- Job: hold the upper ends of two guard tubes that cover the chain beside a robot's upper arm.
- Datum: the arm tube's axis, x toward the side away from the chain.
- Arm tube: 32 mm outside, passes through.
- Guard tubes: 25 mm outside, about 140 g each, centred at x -38.5, y ±30.5. Their lower ends slide in another holder.
- Arm head above: its flat underside spans x ±20, y ±28, with M4 threads at x -12, y ±21.
- The chain runs inside the guards and must not touch them, so they have to stay in line with it.
- Loads: the guards' weight, shaking, and knocks from outside.
- Five a year, outdoors.

Everything this bracket touches lies in one plane under the arm head, so it can be a flat plate. I laser-cut it from 4 mm 6061, tumble it and anodise it.

The guards' holes are 25.4 mm. That is close enough to line the tubes up with the chain and leaves 0.2 mm all round for adhesive, which holds them here because their lower ends are free to slide. The arm tube gets 32.8 mm, as the two screws locate the plate and the tube should not fight them. The screw holes are 4.5 mm, with 5.5 mm of metal left to the large bore.

The outline is 52 mm wide at the end away from the guards and spreads to 95 mm round them, with 4.3 mm outside each guard hole. Its corners are rounded to 12 mm, so nothing sharp sticks out where the arm may brush against things or hands.

CAD program (CadQuery, mm):

```python
"""Upper guard bracket."""

import math
import cadquery as cq

TUBE_PLAY = 0.4  # between a drawn tube and what goes into or over it
CHAINS = {"06B": dict(pitch=9.525, roller=6.35, gap=5.72, inner=1.4, outer=1.1, plate=8.2, pin=3.28, tooth=5.3),
          "08B": dict(pitch=12.7, roller=8.51, gap=7.75, inner=1.75, outer=1.55, plate=11.8, pin=4.45, tooth=7.2)}
ELBOW_CHAIN, ELBOW_CHAIN_X = (15, 15, 108, "08B"), -38.5
HEAD_SCREWS = [(-12, -21), (-12, 21)]
TUBE_D = 32
GUARD_D, BRACKET_T = 25, 4
GUARD_EYE = 17
SIDES = (1, -1)


def pitch_radius(teeth, size):
    return CHAINS[size]["pitch"] / 2 / math.sin(math.pi / teeth)


STRAND = pitch_radius(ELBOW_CHAIN[0], ELBOW_CHAIN[3])
bore = TUBE_D + 2 * TUBE_PLAY
screws = HEAD_SCREWS
d = 4.5
reach = GUARD_EYE

x, y = ELBOW_CHAIN_X - GUARD_EYE, STRAND + reach
bracket = (
    cq.Workplane("XY")
    .polyline([(20, -26), (20, 26), (-28, y), (x, y), (x, -y), (-28, -y)])
    .close()
    .extrude(BRACKET_T)
    .edges("|Z")
    .fillet(reach - 5)
    .faces(">Z")
    .workplane(origin=(0, 0, 0))
    .hole(bore)
    .pushPoints([(ELBOW_CHAIN_X, s * STRAND) for s in SIDES])
    .hole(GUARD_D + TUBE_PLAY)
    .pushPoints(screws)
    .hole(d)
)

result = bracket
```
